The power socket of each motor holds five of these contacts, three live and two spare, 250,000 a year in total. Each one links a plug that enters radially with a circuit board that lies square to the motor axis.

Heights are from the axis; z runs rearwards from the blade's mid-plane. The plug's spring takes a flat blade 0.6 thick, and the tip belongs at height 29.0. The socket's plastic is moulded round the contact between heights 23.8 and 25.5. The board lies at z -3.4 to -2.6, with a 1.4 hole centred at height 20.4, where the contact is soldered from the front.

Current is 2 A continuous and 6 A in short peaks. The contacts stand side by side at 2.54 pitch and carry up to 200 V between them.

Plug and board are at right angles, so the contact is a flat brass strip with a single bend, stamped from 0.6 mm C260.

I make it 1 wide. That gives 0.6 mm², so 3.3 A/mm² at 2 A and 10 in the short peaks. Neighbours keep 1.54 of clear space at the 2.54 pitch. The strip's diagonal is 1.17, which still drops into the 1.4 hole with room for solder.

The bend has a radius of 1 at mid-thickness, 0.7 inside, more than the strip's thickness. The tail ends at z -3.7, 0.3 beyond the board, enough for a fillet of solder. The plug end is chamfered 0.15 so it finds the spring.

The part in FreeCAD (millimetres):

```python
"""Power pin."""

import math

import FreeCAD as App
import Part
from FreeCAD import Vector

POWER_PIN_W, POWER_PIN_T, POWER_PIN_R, POWER_TIP_Y, POWER_TAIL_Y, POWER_TAIL_L = 1, 0.6, 1, 29, 20.4, 3.7
PIN_CHAMFER = 0.15

x = -POWER_PIN_W / 2
bend_y = POWER_TAIL_Y + POWER_PIN_R
bend_z = -POWER_PIN_R
r_out = POWER_PIN_R + POWER_PIN_T / 2
r_in = POWER_PIN_R - POWER_PIN_T / 2


def bend_point(radius, angle):
    """Point on the bend, with the angle measured from +y towards +z."""
    a = math.radians(angle)
    return Vector(x, bend_y + radius * math.cos(a), bend_z + radius * math.sin(a))


tip_top = Vector(x, POWER_TIP_Y, POWER_PIN_T / 2)
tip_bottom = Vector(x, POWER_TIP_Y, -POWER_PIN_T / 2)
tail_out = Vector(x, POWER_TAIL_Y - POWER_PIN_T / 2, -POWER_TAIL_L)
tail_in = Vector(x, POWER_TAIL_Y + POWER_PIN_T / 2, -POWER_TAIL_L)

profile = Part.Wire([
    Part.LineSegment(tip_top, bend_point(r_out, 90)).toShape(),
    Part.Arc(bend_point(r_out, 90), bend_point(r_out, 135), bend_point(r_out, 180)).toShape(),
    Part.LineSegment(bend_point(r_out, 180), tail_out).toShape(),
    Part.LineSegment(tail_out, tail_in).toShape(),
    Part.LineSegment(tail_in, bend_point(r_in, 180)).toShape(),
    Part.Arc(bend_point(r_in, 180), bend_point(r_in, 135), bend_point(r_in, 90)).toShape(),
    Part.LineSegment(bend_point(r_in, 90), tip_bottom).toShape(),
    Part.LineSegment(tip_bottom, tip_top).toShape(),
])
pin = Part.Face(profile).extrude(Vector(POWER_PIN_W, 0, 0))
tip_edges = [e for e in pin.Edges if abs(e.CenterOfMass.y - POWER_TIP_Y) < 1e-4]
pin = pin.makeChamfer(PIN_CHAMFER, tip_edges)

result = pin
Part.show(result)
```
